- One of two points from which a player carries a marching bass drum.
- Datum: the bracket's centre on the shell's outer surface, which is a cylinder of 201.5 mm radius.
- Two M6 screws with 14 mm heads hold it, 40 mm either side of the datum along the drum's axis.
- A carrier pin, 8 mm across and 70 mm long, passes through parallel to that axis, 19 mm above the shell.
- A snap hook of 6 mm wire, bent to a 9 mm inside radius, may be clipped on instead, also at the highest point.
- Pull: 200 N outward, without a permanent bend.
- Used in rain, and in full view.
- 3,000 needed a year.

A strip bent to a top hat gives the pin two supports and puts a screw through a foot at each end. It is laser-cut from S235 steel, bent four times with one inside radius of 2.5 mm, tumbled and chromed.

The legs measure 56 mm over their outsides, so the 70 mm pin passes both. Their holes are 10 mm, and a third in the top takes the hook. With a 25 mm strip, 7.5 mm of metal stays on each side of a hole, which the hook's bend can go round.

The top hole settles the thickness. A 200 N pull across 53.5 mm gives 2.7 N m on the 15 mm that is left. At 2.5 mm thick that is 171 MPa; at 2 mm it would pass the 235 MPa yield.

The top is 35 mm high, which keeps the pin holes 6 mm clear of the upper bends. The feet are flat, with 4 mm corners, and touch the round shell along their middle.

CAD program (OpenSCAD, mm):

```openscad
// Strap bracket.

$fn = 96;

BRACKET_T = 2.5;
BRACKET_W = 25;
BRACKET_H = 35;
BRACKET_SPAN = 56;
BRACKET_L = 104;
BEND_R = 2.5;
FOOT_CORNER_R = 4;
HOOK_D = 10;  // holes for a hook or carrier pin, through both legs and the top
HOOK_H = 19;
SCREW_PITCH = 80;
SCREW_HOLE = 6.6;

eps = 0.01;

end = BRACKET_L / 2;
outer = BRACKET_SPAN / 2;
inner = outer - BRACKET_T;
under = BRACKET_H - BRACKET_T;

function arc(centre, r, from, to, steps = $fn / 4) = [
    for (i = [0 : steps])
        let (a = from + (to - from) * i / steps)
        centre + r * [cos(a), sin(a)]
];

module strap_profile() {
    // bends: inside radius and outside radius share a centre
    top_bend = [inner - BEND_R, under - BEND_R];
    foot_bend = [outer + BEND_R, BRACKET_T + BEND_R];

    right = concat(
        arc(top_bend, BEND_R, 90, 0),
        arc(foot_bend, BEND_R + BRACKET_T, 180, 270),
        [[end + eps, 0], [end + eps, BRACKET_T]],
        arc(foot_bend, BEND_R, 270, 180),
        arc(top_bend, BEND_R + BRACKET_T, 0, 90)
    );
    left = [for (i = [len(right) - 1 : -1 : 0]) [-right[i][0], right[i][1]]];

    polygon(concat(right, left));
}

module bracket() {
    intersection() {
        rotate([90, 0, 0])
            linear_extrude(height = BRACKET_W + 2 * eps, center = true)
                strap_profile();

        // plan outline with rounded foot corners
        translate([0, 0, -eps])
            linear_extrude(height = BRACKET_H + 2 * eps)
                offset(r = FOOT_CORNER_R)
                    offset(delta = -FOOT_CORNER_R)
                        square([BRACKET_L, BRACKET_W], center = true);
    }
}

module leg_holes() {
    translate([0, 0, HOOK_H])
        rotate([0, 90, 0])
            cylinder(h = 2 * BRACKET_SPAN, d = HOOK_D, center = true);
}

module top_hole() {
    cylinder(h = 2 * BRACKET_H, d = HOOK_D);
}

module screw_holes() {
    for (x = [-SCREW_PITCH / 2, SCREW_PITCH / 2])
        translate([x, 0, 0])
            cylinder(h = 2 * BRACKET_H, d = SCREW_HOLE, center = true);
}

difference() {
    bracket();
    leg_holes();
    top_hole();
    screw_holes();
}
```
